A right-handed propeller for a ducted underwater thruster has to give 75 N in either direction from 0.9 N m at 2,350 rpm, and may spin at 2,900; 160 are needed a year. Taking z forward from the rotor's rear face, it is driven by that face, which has M3 threads at 14 mm radius at 90° and 270° and 5 mm flushing holes on the same radius at 30°, 150°, 210° and 330°. A 46 mm magnet ring reaches forward to z 32, a fixed 54 mm hub starts at z 35, and the duct's inner radius is 55.3 mm at z 12. Behind it a hollow cone, 26.75 mm in outer and 24.45 mm in inner radius, must be centred on it and turn with it.

Equal work both ways rules out a cambered blade, so the three blades have a symmetric lens section, at a constant 120 mm pitch. Their tips run at 54.2 mm radius, 1.1 mm from the duct.

The hub slips over the magnet ring with 0.1 mm of radial play at the back, opening to 0.5 mm as draft. It stops 1 mm short of the fixed hub. A 3 mm web takes the two screws and repeats the flushing holes; a rim 1.5 mm high at 24.3 mm radius centres the cone.

I mould it in polycarbonate, which is tough when a blade hits grit. Seen along the axis the blades don't overlap, so the mould can open straight, without slides. At the blades' roots it parts from about z 1 to z 23, so a hub that is widest at z 12 would catch, with undercuts of up to about 0.17 mm. The hub's outside is therefore a plain cylinder of 27 mm radius from z 0 to z 24, and tapers only beyond it, to 26.7 mm at the front end and 26.75 mm at the rear end. Tapers that start at the blades' edges would overlap, and meet between the blades in steps of about 0.2 mm. The cylinder has no draft, so I have the mould polished there along its draw; the hub shrinks onto the core and away from that face. Each blade carries 25 N; at 43 mm radius that bends the root with about 0.4 N m. On a section some 34 mm by 3.3 mm the stress is near 15 MPa, against about 60 for the material. That leaves out the corner at the hub, and polycarbonate cracks early from a sharp corner. Both faces of each blade therefore have a 1 mm radius there, which stops under 1 mm short of the blade's thin edges; the peak is then about 1.4 times as high, near 21 MPa.

The model, in FreeCAD:

```python
"""Right propeller. Three blades of constant pitch on a hub that slips over the magnet ring; hand 1 is right-handed.
z points forward, and the rotor's rear face lies at z = -29."""

import math
import FreeCAD as App
import Part
from FreeCAD import Vector

CLEAR = {2.2: 2.5, 2.5: 2.9, 2.9: 3.2, 3: 3.4, 4: 4.5, 5: 5.5}
DUCT_L = 55
HUB_R = 27
LIP_R, LIP_H = 24.3, 1.5  # pilot for the cone behind
FLUSH_D, FLUSH_R, FLUSH_ANGLES = 5, 14, (30, 150, 210, 330)  # flushing water comes through the cone behind and goes on into the rotor
RING_D = 46
ROTOR_REAR = -29
PROP_SCREW_R = 14
PROP_FRONT, PROP_END, PROP_R, BLADE_Z, BLADE_PITCH, BLADE_EDGE, BLADES = 5, 3, 54.2, -17, 120, 0.8, 3
BLADE = [(20, 25, 4.6), (29, 29, 3.8), (38, 29.5, 3.1), (47, 26, 2.4), (56, 20, 1.8)]  # x, width seen along the axis, thickness measured along the axis
ROOT_HALF = 12  # the hub is a cylinder this far before and behind the blades' middle, so that neither mould half catches
ROOT_R, ROOT_SINK, ROOT_ANGLES = 1, 0.005, range(-28, 29, 4)  # radius between blade and hub, tangent to both but for the sink that joins them; it stops just short of the blade's edges
SIDES = (1, -1)
ORIGIN, AXIS = Vector(0, 0, 0), Vector(0, 0, 1)


def polar(radius, degrees):
    return radius * math.cos(math.radians(degrees)), radius * math.sin(math.radians(degrees))


def section(points):
    """Half section (r, z) of a round piece."""
    return Part.Face(Part.makePolygon([Vector(r, 0, z) for r, z in points + points[:1]]))


FLUSH_HOLES, PROP_SCREWS = [polar(FLUSH_R, a) for a in FLUSH_ANGLES], [(0, s * PROP_SCREW_R) for s in SIDES]
PROP_HUB_R = HUB_R - 0.25


def blade_slope(x, hand):
    return hand * BLADE_PITCH / (2 * math.pi * x)


def blade_section(x, width, thickness, hand):
    rise = blade_slope(x, hand) * width / 2
    upper, lower = [[Vector(x, -width / 2, BLADE_Z - rise + s * BLADE_EDGE / 2), Vector(x, 0, BLADE_Z + s * thickness / 2), Vector(x, width / 2, BLADE_Z + rise + s * BLADE_EDGE / 2)] for s in SIDES]
    return Part.Wire([
        Part.Arc(*upper).toShape(),
        Part.makeLine(upper[2], lower[2]),
        Part.Arc(*lower).toShape(),
        Part.makeLine(lower[0], upper[0]),
    ])


def blade_faces(blade, radius, angle):
    """The z of the blade's front and rear face at one place, read from a line cut by it."""
    x, y = polar(radius, angle)
    line = Part.makeLine(Vector(x, y, -DUCT_L), Vector(x, y, DUCT_L))
    heights = [v.Z for v in line.common(blade).Vertexes]
    return max(heights), min(heights)


def root_section(blade, angle):
    """A blade's root, cut by a plane through the axis, with the radius on both faces."""
    places, arcs = ((HUB_R, angle), (HUB_R + ROOT_R, angle), (HUB_R, angle - 0.5), (HUB_R, angle + 0.5)), []
    for s, corner, end, before, after in zip(SIDES, *[blade_faces(blade, *place) for place in places]):
        height = ROOT_R * math.hypot(1, (after - before) / (HUB_R * math.radians(1)))  # the plane cuts the sloping root aslant
        arcs.append([Vector(HUB_R - ROOT_SINK, 0, corner + s * (height - ROOT_SINK)), Vector(HUB_R - ROOT_SINK, 0, corner - s * ROOT_SINK), Vector(HUB_R + ROOT_R - ROOT_SINK, 0, end - s * ROOT_SINK)])
    curves = []
    for points in arcs:
        curve = Part.BezierCurve()  # quarters of an ellipse
        curve.setPoles(points)
        curve.setWeight(2, math.sqrt(0.5))
        curves.append(curve.toShape())
    upper, lower = arcs
    inward = Vector(ROOT_R, 0, 0)  # closes deeper in the hub, clear of the arcs
    back = Part.makePolygon([lower[0], lower[0] - inward, upper[0] - inward, upper[0]])
    root = Part.Wire([curves[0], Part.makeLine(upper[2], lower[2]), curves[1]] + back.Edges)
    return root.rotated(ORIGIN, AXIS, angle)


PROP_REAR, SPRUE_R = ROTOR_REAR - PROP_END, 2
hand = 1

blade = Part.makeLoft([blade_section(*row, hand) for row in BLADE], True, False, False, 8)
tip = Part.makeCylinder(PROP_R, 2 * DUCT_L, Vector(0, 0, -DUCT_L)).rotated(ORIGIN, AXIS, 180)  # keeps the seam off the blade
blade = blade.common(tip)
root = Part.makeLoft([root_section(blade, angle) for angle in ROOT_ANGLES], True, False, False, 8)
blade = blade.fuse(root)

propeller = section([(0, PROP_REAR), (PROP_HUB_R, PROP_REAR), (HUB_R, BLADE_Z - ROOT_HALF), (HUB_R, BLADE_Z + ROOT_HALF), (HUB_R - 0.3, PROP_FRONT), (0, PROP_FRONT)]).revolve(ORIGIN, AXIS, 360)
propeller = propeller.multiFuse([blade.rotated(ORIGIN, AXIS, i * 360 / BLADES) for i in range(BLADES)])
propeller = propeller.cut(section([(0, ROTOR_REAR), (RING_D / 2 + 0.1, ROTOR_REAR), (RING_D / 2 + 0.5, PROP_FRONT), (0, PROP_FRONT)]).revolve(ORIGIN, AXIS, 360))
lip = section([(LIP_R - 2, PROP_REAR), (LIP_R, PROP_REAR), (LIP_R - 0.3, PROP_REAR - LIP_H), (LIP_R - 1.9, PROP_REAR - LIP_H)]).revolve(ORIGIN, AXIS, 360)  # pilot for the tail cone
sprue = Part.makeCone(SPRUE_R - 0.3, SPRUE_R, LIP_H, Vector(0, 0, PROP_REAR - LIP_H))  # takes the sprue
propeller = propeller.multiFuse([lip, sprue])
holes = [Part.makeCylinder(CLEAR[3] / 2, DUCT_L, Vector(x, y, -DUCT_L)) for x, y in PROP_SCREWS]
holes += [Part.makeCylinder(FLUSH_D / 2, DUCT_L, Vector(x, y, -DUCT_L)) for x, y in FLUSH_HOLES]
propeller = propeller.cut(holes)

result = propeller.removeSplitter()
Part.show(result)
```
